- Job: floor of a coffee kiosk's counter. It carries electrics, water units and two 16 kg canisters, about 55 kg in all.
- Datum: counter centre, y to the rear.
- Frame: 40 mm rails along x at y = 0 and ±512, drilled 3.2 mm at x = ±500 for 4 x 25 mm countersunk self-tapping screws, heads 8 mm. Uprights leave 1,404 mm in x, cladding 1,064 in y.
- Two 12 mm walls stand on it, watertight at the foot: along x = -240 from y = -110 to the rear, and along y = -98 from x = -240 to the right.
- Unit screws, 4.2 mm tapping (x ± half pitch, y): 480±88, 360; 200±148, 360; 200±115.5, -20; 480±115.5, -20; -20±72.5, -20; -100±118, 380; -585±83, -310; -600±48, -190; -310±33, -145; -365±88, -280.
- M20 cord gland at (630, 360); at least 25 cm² of air at (340, 455).
- 100 a year.

A flat board with many holes in exact places is a job for the router, and plywood holds the units' screws directly.

At 18 mm thick it spans 512 mm from rail to rail. A 16 kg canister at mid-span, carried by a 300 mm strip, bends it by about 0.4 mm. The board measures 1,394 x 1,060 mm, so it slides in between the uprights with 5 mm each side.

The walls stand in grooves 12 mm wide and 5 mm deep. Glued there, they stop water creeping under them, which a butt joint would not.

Six countersunk holes over the rails take the fixing screws flush. Twenty 2.8 mm pilots place the units without measuring. The cord hole is 20.5 mm, and the air hole 60 mm, or 28 cm².

CAD program (FreeCAD, mm):

```python
"""Shelf."""

import FreeCAD as App
import Part
from FreeCAD import Vector

COUNTER_WIDTH = 1650
COUNTER_DEPTH = 1230
BOARD = 18
PANEL = 12
PLINTH_INSET = 55
SLAT_DEPTH = 16
RAIL = 40
PLINTH_X, PLINTH_Y = COUNTER_WIDTH / 2 - PLINTH_INSET, COUNTER_DEPTH / 2 - PLINTH_INSET
FRAME_X, FRAME_Y = PLINTH_X - SLAT_DEPTH - PANEL, PLINTH_Y - SLAT_DEPTH - PANEL
SHELF_SCREW_X = 500
CORD_AT = (630, 360)
VENT_AT = (340, 455)
GLAND_D = 20
VENT_D = 60
LONG_RAIL = 2 * (FRAME_X - RAIL)
SHELF_SCREWS = [(k * SHELF_SCREW_X, j * (FRAME_Y - RAIL / 2)) for k in (1, -1) for j in (1, 0, -1)]
UNITS = {
    "Mains box": ("mains distribution box with 2-pole RCBO 16 A 30 mA, branch fuses, IEC outlets and earth bar", (160, 110, 90), (480, 360), 900),
    "Safety unit": ("two-channel safety relay with manual reset, twin contactors for 230 V 16 A and 48 V, braking clamps, fused outputs and IEC outlets, enclosed", (280, 110, 90), (200, 360), 1600),
    "Left arm supply": ("enclosed power supply 230 V to 48 V 336 W, 840 W for 5 s", (215, 115, 50), (200, -20), 900),
    "Right arm supply": ("enclosed power supply 230 V to 48 V 336 W, 840 W for 5 s, second arm", (215, 115, 50), (480, -20), 900),
    "Logic supply": ("enclosed power supply 230 V to 24 V 108 W", (129, 97, 30), (-20, -20), 350),
    "Computer": ("fanless control computer 24 V 40 W with two CAN ports, outputs and router", (220, 150, 60), (-100, 380), 1800),
    "Pump": ("diaphragm water pump 24 V 20 W with flow meter and filter, food grade", (150, 90, 80), (-585, -310), 900),
    "Rinse valve": ("three-way solenoid valve 24 V 6 W, food grade, IP65", (80, 70, 60), (-600, -190), 200),
    "Leak sensor": ("leak sensor 24 V, potted", (50, 36, 20), (-310, -145), 40),
    "Boiler": ("hot water boiler 230 V 2000 W with thermostat, thermal fuse, relief valve and venting three-way outlet valve", (160, 160, 400), (-365, -280), 4500),
}
EAR = 16
WALL_X, WALL_Y, WALL_HOUSING = -240, -110, 5
SHELF_X, SHELF_Y = LONG_RAIL / 2 - 5, FRAME_Y - 2


def wood_screw_hole(depth):
    head = Part.makeCone(4.5 / 2, 8 / 2, 1.75, Vector(0, 0, -1.75))
    shank = Part.makeCylinder(4.5 / 2, depth - 1.75, Vector(0, 0, -depth))
    return head.fuse(shank)


PILOT_D = 2.8


def unit_ears(name):
    _, size, (x, y), _ = UNITS[name]
    return [(x + k * (size[0] + EAR) / 2, y) for k in (1, -1)]


SHELF_PILOTS = [p for name in UNITS for p in unit_ears(name)]


def wall_housings():
    z = BOARD - WALL_HOUSING
    left, right = WALL_X - PANEL / 2, WALL_X + PANEL / 2
    front, back = WALL_Y + PANEL / 2, WALL_Y + 3 * PANEL / 2
    end = Part.Arc(Vector(left, WALL_Y, z), Vector(WALL_X, WALL_Y - PANEL / 2, z), Vector(right, WALL_Y, z))
    sides = Part.makePolygon([
        Vector(right, WALL_Y, z),
        Vector(right, front, z),
        Vector(SHELF_X, front, z),
        Vector(SHELF_X, back, z),
        Vector(right, back, z),
        Vector(right, SHELF_Y, z),
        Vector(left, SHELF_Y, z),
        Vector(left, WALL_Y, z),
    ])
    profile = Part.Wire([end.toShape()] + sides.Edges)
    return Part.Face(profile).extrude(Vector(0, 0, WALL_HOUSING))


def hole(radius, at):
    return Part.makeCylinder(radius, BOARD, Vector(at[0], at[1], 0))


shelf = Part.makeBox(2 * SHELF_X, 2 * SHELF_Y, BOARD, Vector(-SHELF_X, -SHELF_Y, 0))
shelf = shelf.cut(wall_housings())  # housings for the two walls

holes = [wood_screw_hole(BOARD).translated(Vector(x, y, BOARD)) for x, y in SHELF_SCREWS]
holes += [hole(PILOT_D / 2, p) for p in SHELF_PILOTS]
holes.append(hole(GLAND_D / 2 + 0.25, CORD_AT))
holes.append(hole(VENT_D / 2, VENT_AT))
shelf = shelf.cut(holes).removeSplitter()

result = shelf
Part.show(result)
```
